Three equal beams make up a small robot arm, so 150 are needed a year, cheaply and without tooling. Each starts 22.5 mm from its joint's axis, between two tabs 20.3 apart that are screwed to it with M5 at 5.5 and 20.5 from its end. On two of them, a head slides on the other end to tension belts. Its axis is nominally 140 from the first, its body begins 16 short of that axis, and it needs a little room to move in. Two M5 screws a side clamp it, and keys 5.8 wide guide it. The third beam ends free, and a gripper goes on there with one M5 screw on the centre line. Driven hard, the first beam sees 1.23 N m at its root.

A beam that is clamped at fixed points at one end and at sliding ones at the other asks for slots, not holes. So I take stock 20 x 20 profile in 6063 with 6 mm slots. M5 slot nuts go wherever the tabs need them, and the head's keys run in the same slots. A printed beam would need long slots of its own and would creep under the screws.

It is sawn to 100 mm. That ends 122.5 from the first axis, 1.5 short of the head's body, so the head can move in while a belt is slipped on. The 4.2 mm core hole is already the right size for an M5 tap, and I tap it 10 deep at one end. Only the last beam uses that thread, but one part for all three is simpler to stock. The cut pieces are deburred and anodised.

The part in FreeCAD (millimetres):

```python
"""Link. Along z; its far end is tapped M5 for a tool."""

import FreeCAD as App
import Part
from FreeCAD import Vector

M5 = 5
LINK_W = 20
LINK_L = 100
SLOT_W, SLOT_LIP, SLOT_ROOM, SLOT_SIDE, SLOT_DEPTH = 6, 1.8, 11, 3.4, 6.1
CORE_D, LINK_CORNER, TIP_THREAD = 4.2, 1.5, 10


def link_section():
    """20 x 20 extrusion, slot 6."""
    face, floor = LINK_W / 2, SLOT_ROOM / 2 - (SLOT_DEPTH - SLOT_SIDE)
    side = [(face, SLOT_W / 2), (face - SLOT_LIP, SLOT_W / 2), (face - SLOT_LIP, SLOT_ROOM / 2),
            (face - SLOT_SIDE, SLOT_ROOM / 2), (face - SLOT_DEPTH, floor)]
    points = [Vector(x, y, 0) for x, y in side + [(x, -y) for x, y in reversed(side)]]
    slot = Part.Face(Part.makePolygon(points + points[:1]))
    slots = [slot.rotated(Vector(0, 0, 0), Vector(0, 0, 1), 90 * i) for i in range(4)]
    core = Part.Face(Part.Wire(Part.makeCircle(CORE_D / 2)))
    square = Part.makePlane(LINK_W, LINK_W, Vector(-face, -face, 0))
    return square.cut(slots + [core]).Faces[0]


link = link_section().extrude(Vector(0, 0, LINK_L))
corners = [e for e in link.Edges
           if abs(abs(e.CenterOfMass.x) - LINK_W / 2) < 1e-4
           and abs(abs(e.CenterOfMass.y) - LINK_W / 2) < 1e-4]
link = link.makeFillet(LINK_CORNER, corners)
link = link.cut(Part.makeCylinder(M5 / 2, TIP_THREAD, Vector(0, 0, LINK_L - TIP_THREAD)))

result = link
Part.show(result)
```
